Four robot cables, packed to 13.3 mm, run through the middle of a gearbox whose hollow input shaft spins round them at up to 2,500 rpm. They need a part that keeps them off it. Distances run back from the joint between the gearbox's output hub and the next link, which turn together: the hub is bored 18.7 mm for the first 10; the shaft, bore 21, lies from 11 to 64; pulley screws spin at 10 mm radius as far back as 77.5; a fixed guard plate with an 18.9 hole stands at 80 to 81.5. In front of the joint is a pocket 25.2 across and 2.1 deep. Two of the cables are 6 mm thick with plugs of 10 × 8 mm, and two are 5 mm with plugs of 10 × 5; each plug has a side latch that stands out 1.6, and they are threaded through one by one. Make 300 a year.

The tube has to be thin, smooth and kind to cables that twist inside it. Acetal slides well without grease and turns cleanly from rod.

Outside it is 18.5 mm, which slips through the hub and leaves 1.25 to the spinning shaft. Inside it is 16, so the wall is 1.25 and each plug still passes beside the cables that are already in, provided that the two larger plugs go first.

A flange of 25 by 2 mm drops into the pocket and is shut in when the joint is screwed together, so the tube needs no fastening. From there it would hang free for its whole length, with the pulley's screws only 0.75 mm away. I therefore make it 87 mm long behind the joint, so that it runs through the guard's hole and 5.5 beyond. With 0.2 of play there, the guard keeps it off the screws. Both mouths are chamfered inside, where the cables bend and rub.

The model, in build123d:

```python
"""Cable liner. Keeps the cables off the gearbox's fast hollow shaft; its flange is shut in between the output hub and the next link.

The joint between those two lies at z = 79, and the tube runs back from it toward -z.
"""

import math
from typing import NamedTuple
from build123d import *

STOCK = 3                           # on cast faces that are machined
LEAD = 0.5                          # lead-in chamfer
FACE_MILL_R = 25
PITCH = {3: 0.5, 4: 0.7, 5: 0.8, 6: 1.0, 8: 1.25, 10: 1.5, 12: 1.75, 14: 2.0}
TAP_DRILL = {3: 2.5, 4: 3.3, 5: 4.2, 6: 5.0, 8: 6.8, 10: 8.5, 12: 10.2}
HUB_WEB = (69, 79)
LINER_OD, LINER_ID, LINER_START, LINER_FLANGE, LINER_FLANGE_T = 18.5, 16, -8, 25, 2     # the cables' plugs pass it one by one, the two larger first


def outline(corners, inset=0.0):
    """A polygon; a third number rounds that corner."""
    with BuildSketch() as s:
        Polygon(*[c[:2] for c in corners], align=None)
        for x, y, r in (c for c in corners if len(c) > 2):
            fillet(s.vertices().sort_by_distance((x, y, 0))[0], r)
        if inset:
            offset(amount=-inset, kind=Kind.INTERSECTION)
    return s.sketch


def slab(x0, x1, y0, y1, r=0.0):
    with BuildSketch() as s:
        with Locations(((x0 + x1) / 2, (y0 + y1) / 2)):
            RectangleRounded(x1 - x0, y1 - y0, r) if r else Rectangle(x1 - x0, y1 - y0)
    return s.sketch


def prism(sketch, z0, z1, mode=Mode.ADD, on=Location()):
    extrude(on * Pos(0, 0, z0) * sketch, amount=z1 - z0, dir=Plane(on).z_dir, mode=mode)


def spun(profile, on=Location(), mode=Mode.ADD):
    """A revolve of (radius, z) corners about the z of a place; a third number rounds that corner."""
    revolve(on * Plane.XZ.location * outline(profile), Axis(on.position, Plane(on).z_dir), mode=mode)


def broken(profile, edge=LEAD):
    """A turned profile with its square outer corners chamfered; a third number sets that corner's chamfer."""
    turn = math.copysign(1, sum(a[0] * b[1] - b[0] * a[1] for a, b in zip(profile, profile[1:] + profile[:1])))
    out = []
    for before, corner, after in zip(profile[-1:] + profile[:-1], profile, profile[1:] + profile[:1]):
        p = Vector(corner[:2])
        u, v = (p - Vector(before[:2])).normalized(), (Vector(after[:2]) - p).normalized()
        size = corner[2] if len(corner) > 2 else edge
        out += [p - u * size, p + v * size] if size and p.X and turn * u.cross(v).Z > 0.99 else [p]
    return [(round(p.X, 4), round(p.Y, 4)) for p in out]


class Flat(NamedTuple):
    """A face that a face mill clears, w by h about its place."""
    name: str
    at: Location
    w: float
    h: float
    stock: float = STOCK
    inside: bool = False    # the cutter goes down in the middle, through an opening


def drilled_depth(cut):
    """A tap needs three pitches of hole under it, a reamer two millimetres."""
    return cut.depth + {"tap": 3 * PITCH.get(cut.d, 0), "ream": 2}.get(cut.kind, 0)


def point_length(cut, r):
    return r / math.tan(math.radians(cut.point / 2))


def reamer_drill(d):
    """The stock drill that goes before a reamer."""
    return round(d - 0.2, 1) if d < 13 else round(d) - 0.5


def tool_shape(cut):
    r = cut.d / 2
    mouth = [(r + cut.lead, cut.stock), (r + cut.lead, 0), (r, -cut.lead)] if cut.lead else [(r, cut.stock)]
    if cut.kind in ("sink", "bore"):
        tip = [(r, -cut.depth), (cut.island / 2, -cut.depth)]
    else:
        core = {"tap": TAP_DRILL.get(cut.d, 0) / 2, "ream": reamer_drill(cut.d) / 2}.get(cut.kind, r)
        deep = drilled_depth(cut)
        tip = [(r, -cut.depth), (core, -cut.depth), (core, -deep), (0, -deep - point_length(cut, core))]
    with BuildPart() as tool:
        spun(list(dict.fromkeys([(cut.island / 2, cut.stock), *mouth, *tip])))
    return tool.part


def machine(cuts):
    """Takes faces, bores and holes off the piece that is being built."""
    for cut in cuts:
        if isinstance(cut, Flat):
            prism(slab(-cut.w / 2, cut.w / 2, -cut.h / 2, cut.h / 2, FACE_MILL_R), 0, cut.stock + 1, Mode.SUBTRACT, cut.at)
        else:
            shape = tool_shape(cut)
            with Locations(*cut.at):
                add(shape, mode=Mode.SUBTRACT)


SPINDLE_START = HUB_WEB[1]
LINER_END = SPINDLE_START + LINER_FLANGE_T
LINER_PROFILE = broken([(LINER_ID / 2, LINER_START, 0.8), (LINER_OD / 2, LINER_START, 0.3), (LINER_OD / 2, SPINDLE_START), (LINER_FLANGE / 2, SPINDLE_START, 0.3), (LINER_FLANGE / 2, LINER_END, 0.3),
                        (LINER_ID / 2, LINER_END, 1.2)])
profile = LINER_PROFILE
cuts = ()

with BuildPart() as p:
    spun(profile)
    machine(cuts)

result = p.part
```
